Design the hinge-side edge of a small cabinet's door opening. The cabinet is an arch of 1.5 mm sheet steel, too thin at its edge to carry hinges.

Measure inward from the outer face of the side wall, and upward from the cabinet's underside.

- The cabinet is 428 mm high; its upper corner has an outside radius of 15 mm.
- Two weld-on hinges, 30 mm long, are centred at heights of 60 and 372 mm. Their leaves lie from 8 to 18.5 mm inward.
- The hinge axis is 19 mm inward and 5.5 mm in front of the surface that carries the leaves.
- The door's edge starts 20 mm inward. The door's corners also have a radius of 15 mm.
- The door weighs about 2 kg, with its centre 200 mm from the hinges.
- Painted after assembly; 120 needed yearly.

The door pulls on its upper hinge with about 20 N x 200 / 312 = 13 N. Strength is easy; the hinges simply need a flat face to be welded to.

A strip of DC01 steel, 2 mm thick and 18 mm wide, is welded flat on the front edge of the case. It carries 10 mm of each hinge leaf and leaves 2 mm to the door's edge. A folded lip on the case would have to follow the rounded upper corner, where sheet does not fold. A separate strip avoids that.

It runs the cabinet's full height of 428 mm. Both outer corners are rounded to 15 mm, the upper to follow the case and the lower to match the door.

The strip is cut by laser with no bends or holes, and is powder coated with the welded cabinet.

The model, in build123d:

```python
"""Jamb. The side wall's outer face is on x = 423, with inward toward -x; the cabinet's underside is on y = 1020, with up toward +y. The case is welded to z = 0, the hinges to z = 2."""

import math
from build123d import *

THICK = 2
DECK = 1000
BASE, SOFT_R = DECK + 20, 15  # the cabinet's underside; the radius of its corners
PUMP_CASE = (220, 423)
PUMP_CASE_TOP = 1448
JAMB = 18


def outline(points):
    """A face through corners (x, y) or (x, y, radius)."""
    spots, runs = [Vector(p[0], p[1]) for p in points], []
    for k, p in enumerate(points):
        here, radius = spots[k], p[2] if len(p) > 2 else 0
        a, b = (spots[k - 1] - here).normalized(), (spots[(k + 1) % len(spots)] - here).normalized()
        half = math.acos(max(-1, min(1, a.dot(b)))) / 2
        back = radius / math.tan(half) if radius else 0
        crown = here + (a + b).normalized() * (radius / math.sin(half) - radius) if radius else None
        runs.append((here + a * back, crown, here + b * back))
    edges = []
    for (start, crown, end), following in zip(runs, runs[1:] + runs[:1]):
        if crown is not None:
            edges.append(Edge.make_three_point_arc(start, crown, end))
        if (following[0] - end).length > 1e-6:
            edges.append(Edge.make_line(end, following[0]))
    face = Face(Wire(edges))
    return face if face.normal_at().Z > 0 else -face


def plate(face, t, holes=(), z=0, slots=()):
    """A flat piece on z; holes is a list of (points, diameter), and slots one of (points, length, width, angle)."""
    with BuildPart() as part:
        with BuildSketch(Plane.XY.offset(z)):
            add(face)
            for points, d in holes:
                with Locations(*points):
                    Circle(d / 2, mode=Mode.SUBTRACT)
            for points, length, w, angle in slots:
                with Locations(*points):
                    SlotOverall(length, w, rotation=angle, mode=Mode.SUBTRACT)
        extrude(amount=t)
    return part.part


y = PUMP_CASE[1]

result = plate(outline([(y - JAMB, BASE), (y, BASE, SOFT_R), (y, PUMP_CASE_TOP, SOFT_R), (y - JAMB, PUMP_CASE_TOP)]), THICK)
```
